Front end of a small servo motor: it mounts the motor, carries the front bearing and closes the frame. Datum: the mounting face, backwards positive.

- **Housing in front:** a flat face with a register 40.05 wide and 3 deep, in which the motor slides 1 mm each way before clamping. Four M5 screws on a 63 circle, on the diagonals, put in from behind.
- **Frame behind:** 55 square, corners 3, bore 43. For its first 40 each corner is notched to 17.5 from both centre lines, as room for the M5 screws and their key. M3 threads 9 deep at ±22 across and ±12 up. These screws go in from the front, and the mounting face must stay flat.
- **Bearing:** 10 × 26 × 8, its front side at 0.5, outer ring 15.7 inside, held both ways. A DIN 472 ring, 26 × 1.2, goes behind it.
- **Load:** the belt pulls 80 N at 20 in front of the face; the other bearing's centre is at 106.

The rotor runs with a 0.45 mm air gap, so bearing and frame must be concentric. 1,500 a year.

The front bearing, centred at 4.5, carries 80 × 126 / 101.5 = 99 N. That is light; concentricity matters more. So I take a slice of 55 square 6063-T6 section and cut the bearing seat and the frame's spigot in one setting. Only the outside is painted.

The plate is 9.5 thick. The bearing fills 0.5 to 8.5 and the circlip groove, 1.3 wide and 27.2 across, ends at 9.8. It runs into the rear spigot, 42.97 × 2, which leaves 1.7 mm of metal behind the groove.

In front the bearing rests on a lip 3 thick with an 18 bore, which touches only the outer ring.

The front spigot is 39.98 × 2.5: it slides in the register and stops 0.5 short of its floor.

The M3 heads sit in 6 mm seats, 3.5 deep, so they lie 0.5 under the mounting face. The M5 holes are 5.5.

The part in build123d (millimetres):

```python
"""Motor flange."""

from math import copysign, cos, radians, sin
from build123d import *

CLEAR = {2.5: 2.9, 3: 3.4, 4: 4.5, 5: 5.5, 6: 6.6}
LEAD_IN = 0.3


def corners(x, y):
    return [(x, y), (-x, y), (-x, -y), (x, -y)]


def polar(r, angle):
    return r * cos(radians(angle)), r * sin(radians(angle))


MOTOR = 55
MOTOR_R = 3
FLANGE_L = 9.5
MOUNTS = [polar(63 / 2, 45 + 90 * k) for k in range(4)]
PILOT_D = 39.98
PILOT_L = 2.5
FLANGE_SPIGOT_D = 42.97
FLANGE_SPIGOT_L = 2
TIES = corners(22, 12)
TIE_SEAT_D = 6
TIE_SEAT = 3.5
FRONT_BEARING = (10, 26, 8)
FRONT_BEARING_X = 0.5
CIRCLIP_D = 27.2
CIRCLIP_W = 1.3
LIP_BORE = 18
NECK_X = FRONT_BEARING_X + FRONT_BEARING[2]


def half_section(contour):
    with BuildSketch(Plane.XZ) as sketch:
        Polygon((0, contour[0][1]), *[(d / 2, z) for d, z in contour], (0, contour[-1][1]), align=None)
    return sketch.sketch


def boss(d, start, end, mode=Mode.ADD):
    with Locations((0, 0, (start + end) / 2)):
        Cylinder(d / 2, abs(end - start), mode=mode)


def bore(d, start, end):
    boss(d, start, end, Mode.SUBTRACT)


def spigot(d, root, tip):
    back = copysign(LEAD_IN, root - tip)
    revolve(half_section([(d, root), (d, tip + back), (d - 2 * LEAD_IN, tip)]), Axis.Z)


def seat(d, mouth, floor, lead_in=LEAD_IN):
    revolve(half_section([(d + 2 * lead_in, mouth), (d, mouth + copysign(lead_in, floor - mouth)), (d, floor)]), Axis.Z, mode=Mode.SUBTRACT)


def holes(places, d, start, end):
    with Locations(*places):
        bore(d, start, end)


def square(size, r):
    with BuildSketch() as sketch:
        RectangleRounded(size, size, r)
    return sketch.sketch


with BuildPart() as part:
    extrude(square(MOTOR, MOTOR_R), FLANGE_L)
    spigot(PILOT_D, 0, -PILOT_L)
    spigot(FLANGE_SPIGOT_D, FLANGE_L, FLANGE_L + FLANGE_SPIGOT_L)
    seat(FRONT_BEARING[1], FLANGE_L + FLANGE_SPIGOT_L, FRONT_BEARING_X)
    bore(CIRCLIP_D, NECK_X, NECK_X + CIRCLIP_W)
    bore(LIP_BORE, -PILOT_L, FRONT_BEARING_X)
    holes(MOUNTS, CLEAR[5], 0, FLANGE_L)
    holes(TIES, CLEAR[3], 0, FLANGE_L)
    holes(TIES, TIE_SEAT_D, 0, TIE_SEAT)

result = part.part
```
